Twelve of these a year turn a servo's motion into the nod of a display figure's head, one on each side of the servo. The servo's horn is 26 mm across with four M3 threads on an 18 mm circle, 5 mm deep; a push rod pivots on an 8 mm axle 29 mm from the horn's axis, and the axle clamps this piece between its shoulder, level with the horn's face, and a 1 mm shim. Push rod and neck bar both pass 5 mm outside the horn's face, so nothing may stand up beyond 4 mm; at the servo's 9 Nm peak one crank alone could see 310 N at the axle with the push rod square to it, and 400 N at the end of its travel, 39 degrees from there.

Horn face, shim and push rod leave exactly 4 mm, so the crank is a flat 4 mm plate of 6061-T6. Laser cutting gives the outline, and the axle's hole is then reamed to 8 mm and chamfered on both faces.

The screws are countersunk M3 x 8, because the neck bar sweeps past 1 mm away. They leave 4 mm in the horn.

The plate is about 26 mm wide round the horn and tapers to about 18 mm at the axle, with about 5 mm of metal round its hole. The weakest section runs through the two screws nearest the axle. There 310 N across the crank on a lever of some 23 mm gives about 25 MPa, and at the end of travel another 250 N along the crank adds about 4 MPa, so one crank can carry the servo's whole peak if the other is slack.

CAD program (FreeCAD, mm):

```python
"""Crank. The horn's axis is the y axis; y = 0 is the middle of the servo, 25 inside the horn's face, and the axle lies toward -x."""

import math
import FreeCAD as App
import Part
from FreeCAD import Vector

SERVO_D = 44
HORN_T = 3
HORN_BOLT_R = 9
HORN_Y = SERVO_D / 2 + HORN_T
CRANK = 29
CRANK_T = 4
CRANK_R = (13, 9)
NECK_BEARING = (8, 16, 5)
CLEARANCE = {2.9: 3.4, 3: 3.4, 4: 4.5, 5: 5.5, 6: 6.6, 8: 9, 10: 11}


def circle(r, count, z, start=0):
    return [(r * math.cos(a), r * math.sin(a), z) for k in range(count) for a in [math.radians(start + 360 * k / count)]]


HORN_BOLTS = [(x, z) for x, z, _ in circle(HORN_BOLT_R, 4, 0, 45)]


def outline(points, y):
    """A closed outline through the points (x, z) at y; a third number rounds that corner."""
    arcs = []
    for before, here, after in zip(points[-1:] + points, points, points[1:] + points[:1]):
        p = Vector(here[0], y, here[1])
        a = (Vector(before[0], y, before[1]) - p).normalize()
        b = (Vector(after[0], y, after[1]) - p).normalize()
        r = here[2]
        half = a.getAngle(b) / 2
        middle = p + (a + b).normalize() * (r / math.sin(half) - r)
        arcs.append((p + a * (r / math.tan(half)), middle, p + b * (r / math.tan(half))))
    edges = []
    for arc, following in zip(arcs, arcs[1:] + arcs[:1]):
        edges.append(Part.Arc(*arc).toShape())
        edges.append(Part.LineSegment(arc[2], following[0]).toShape())
    return Part.Face(Part.Wire(edges))


def turned(points, x, z):
    """Revolves (radius, y) about the line along y through x and z."""
    corners = [Vector(r, y, 0) for r, y in points]
    face = Part.Face(Part.makePolygon(corners + corners[:1]))
    return face.revolve(Vector(0, 0, 0), Vector(0, 1, 0), 360).translated(Vector(x, 0, z))


def screw_hole(x, z, d, y, grip):
    """A countersunk screw's clearance hole; its head is flush at y and faces -y."""
    clear = CLEARANCE[d] / 2
    return turned([(0, y - 0.8), (1.12 * d + 0.8, y - 0.8), (clear, y + 1.12 * d - clear), (clear, y + grip + 1), (0, y + grip + 1)], x, z)


def axle_hole(x, z, y, t):
    """A neck axle's hole in a plate from y to y + t, with a lead-in on both faces."""
    r, lead = NECK_BEARING[0] / 2, 0.3
    return turned([(0, y), (r + lead, y), (r, y + lead), (r, y + t - lead), (r + lead, y + t), (0, y + t)], x, z)


profile = outline([
    (-CRANK - CRANK_R[1], CRANK_R[1] - 1, CRANK_R[1] - 1),
    (CRANK_R[0], CRANK_R[0] + 2, CRANK_R[0] - 1),
    (CRANK_R[0], -CRANK_R[0] - 2, CRANK_R[0] - 1),
    (-CRANK - CRANK_R[1], -CRANK_R[1] + 1, CRANK_R[1] - 1),
], -HORN_Y)
part = profile.extrude(Vector(0, -CRANK_T, 0))
part = part.cut(axle_hole(-CRANK, 0, -HORN_Y - CRANK_T, CRANK_T))
for x, z in HORN_BOLTS:
    part = part.cut(screw_hole(x, z, 3, -HORN_Y - CRANK_T, CRANK_T))

result = part
Part.show(result)
```
